- One of two uprights that carry the overhanging top plate of a bench-top picking robot, and the way down for the feeder's cables.
- Datum: front edge, heights from the bench. The foot stands at 30 mm, the top plate's underside is at 430 mm.
- Foot, distances from the front: M6 screw from below at 8 mm, M5 screw from above at 51, 5 mm dowels at 22 and 40.
- Head: M6 screws from above at 12, 70 and 120; 5 mm dowels at 40 and 95.
- Below 110 mm height, a tray unit starts 92 mm behind the front.
- Two cables, 4.5 and 3 mm, enter on the inner face from an opening centred 148 mm back. Their 13 x 8.5 x 26 mm plug must be reachable under a removable cover.
- Load: half of 160 N centred about 230 mm back, and half of a 37 N side force that reverses every stroke.
- Dry indoor bench; 120 a year.

Stiffness decides this post, as the stresses are small. It is milled from 20 mm 6061 plate, 80 mm deep to clear the tray. From 302 mm height it widens to 160 mm, which shortens the top plate's overhang and makes room for the third head screw.

A 44 x 168 mm window gives the M5 foot screw a sill to sit on, 16 mm thick. Thirteen slots of 6 x 38 mm open the upper part.

The cable groove is 6 mm wide and 11 mm deep, so the two cables lie one behind the other (4.5 + 3 = 7.5 mm). It follows the far edge and turns on a 30 mm radius at the knee. At 100 mm height it widens to 10 x 36 mm and 14 mm deep for the plug, leaving 6 mm of metal behind it. Five M3 threads near the edge hold the cover.

Dowel holes are reamed 0.02 mm over size, so the post slips onto pins pressed into its neighbours.

CAD program (CadQuery, mm):

```python
"""Right post."""

import math
import cadquery as cq

PITCH = {2: 0.4, 2.5: 0.45, 3: 0.5, 4: 0.7, 5: 0.8, 6: 1, 8: 1.25, 16: 1.5}  # ISO metric coarse, but M16 fine
CLEAR = {2.5: 2.9, 3: 3.4, 4: 4.5, 5: 5.5, 6: 6.6, 8: 9}  # clearance holes
EASY = 0.02
BASE_T = 20
CORNER = 1.5  # chamfer on the upright front edges
FOOT_H = 10
POST_T, POST_D, POST_TOP_D = 20, 80, 160
POST_Z, KNEE_Z = BASE_T + FOOT_H, 302
WINDOW_Y, WINDOW_Z, WINDOW_R = (16, 60), (46, 214), 4.5
SLOT_W, SLOT_L = 6, 38
POST_SLOTS = [(23 + 11.5 * k, z) for z in (259, 322) for k in range(4)] + [(20 + 14 * k, 382) for k in range(5)]
FOOT_SCREW = 8
FOOT_DOWELS = (22, 40)
SILL_SCREW = 51  # in the sill of the post's window
HEAD_SCREWS = (12, 70, 120)
HEAD_DOWELS = (40, 95)
GROOVE_W, GROOVE_DEEP, GROOVE_IN, GROOVE_Z, GROOVE_R = 6, 11, 11, 38, 30  # cable groove in the right post
PLUG_ROOM, PLUG_ROOM_DEEP, PLUG_ROOM_AT = (10, 36), 14, (71, 100)  # the groove widens for the feeder's plug
STRIP_SCREW_Z, STRIP_SCREW_IN = (60, 147, 244, 291, 374), 4
TOP_Z, TOP_T = 445, 15
UNDER_Z = TOP_Z - TOP_T
GUSSET = math.atan2(POST_TOP_D - POST_D, UNDER_Z - KNEE_Z)


def drill(places, d, deep):
    return places.circle(d / 2).extrude(-deep)


def tap(places, d, deep):
    """A blind thread, drilled three pitches deeper."""
    return drill(places, d, deep).union(drill(places, d - PITCH[d], deep + 3 * PITCH[d]))


def post_edge(z, inside=0):
    """The y of a post's far edge at height z, or of a line that runs so far inside it."""
    return max(POST_D - inside, POST_D + (z - KNEE_Z) * math.tan(GUSSET) - inside / math.cos(GUSSET))


def post_knee(inside):
    return POST_D - inside, KNEE_Z + inside * math.tan(GUSSET / 2)


def knee_round(inside=0):
    """The lower and upper ends of the knee's arc, as (y, z)."""
    y, z = post_knee(inside)
    t = (GROOVE_R - GROOVE_IN + inside) * math.tan(GUSSET / 2)
    return (y, z - t), (y + t * math.sin(GUSSET), z + t * math.cos(GUSSET))


STRIP_SCREWS = [(post_edge(z, STRIP_SCREW_IN), z) for z in STRIP_SCREW_Z]


def make_left_post():
    low, high = knee_round()
    post = (
        cq.Workplane("YZ")
        .moveTo(0, POST_Z)
        .lineTo(POST_D, POST_Z)
        .lineTo(*low)
        .tangentArcPoint(high, relative=False)  # a milled knee is round
        .lineTo(POST_TOP_D, UNDER_Z)
        .lineTo(0, UNDER_Z)
        .close()
        .extrude(POST_T / 2, both=True)
        .edges("|Z")
        .edges("<Y")
        .chamfer(CORNER)
    )
    window = (
        cq.Workplane("YZ")
        .center(sum(WINDOW_Y) / 2, sum(WINDOW_Z) / 2)
        .rect(WINDOW_Y[1] - WINDOW_Y[0], WINDOW_Z[1] - WINDOW_Z[0])
        .extrude(POST_T, both=True)
        .edges("|X")
        .fillet(WINDOW_R)
    )
    slots = cq.Workplane("YZ").pushPoints(POST_SLOTS).slot2D(SLOT_L, SLOT_W, 90).extrude(POST_T, both=True)
    post = post.cut(window).cut(slots)

    foot = cq.Workplane("YX", origin=(0, 0, POST_Z))  # looks down, with its x along y
    head = cq.Workplane("XY", origin=(0, 0, UNDER_Z))
    sill = cq.Workplane("XY", origin=(0, 0, WINDOW_Z[0]))
    return (
        post.cut(tap(foot.pushPoints([(FOOT_SCREW, 0)]), 6, 14))
        .cut(tap(head.pushPoints([(0, y) for y in HEAD_SCREWS]), 6, 14))
        .cut(drill(sill.pushPoints([(0, SILL_SCREW)]), CLEAR[5], WINDOW_Z[0] - POST_Z))
        .cut(drill(foot.pushPoints([(y, 0) for y in FOOT_DOWELS]), 5 + EASY, 10))
        .cut(drill(head.pushPoints([(0, y) for y in HEAD_DOWELS]), 5 + EASY, 10))
    )


def make_groove():
    """The cable groove, round at its foot and open at the top."""
    near, far = GROOVE_IN + GROOVE_W / 2, GROOVE_IN - GROOVE_W / 2
    near_low, near_high = knee_round(near)
    far_low, far_high = knee_round(far)
    top = UNDER_Z + GROOVE_W
    return (
        cq.Workplane("YZ", origin=(-POST_T / 2, 0, 0))
        .moveTo(POST_D - near, GROOVE_Z)
        .lineTo(*near_low)
        .tangentArcPoint(near_high, relative=False)
        .lineTo(post_edge(top, near), top)
        .lineTo(post_edge(top, far), top)
        .lineTo(*far_high)
        .tangentArcPoint(far_low, relative=False)
        .lineTo(POST_D - far, GROOVE_Z)
        .threePointArc((POST_D - GROOVE_IN, GROOVE_Z - GROOVE_W / 2), (POST_D - near, GROOVE_Z))
        .close()
        .extrude(GROOVE_DEEP)
    )


plug_room = (
    cq.Workplane("YZ", origin=(-POST_T / 2, 0, 0))
    .center(*PLUG_ROOM_AT)
    .rect(*PLUG_ROOM)
    .extrude(PLUG_ROOM_DEEP)
    .edges("|X")
    .fillet(GROOVE_W / 2)
)
strip_side = cq.Workplane("ZY", origin=(-POST_T / 2, 0, 0))

result = (
    make_left_post()
    .cut(make_groove())
    .cut(plug_room)
    .cut(tap(strip_side.pushPoints([(z, y) for y, z in STRIP_SCREWS]), 3, 7))
)
```
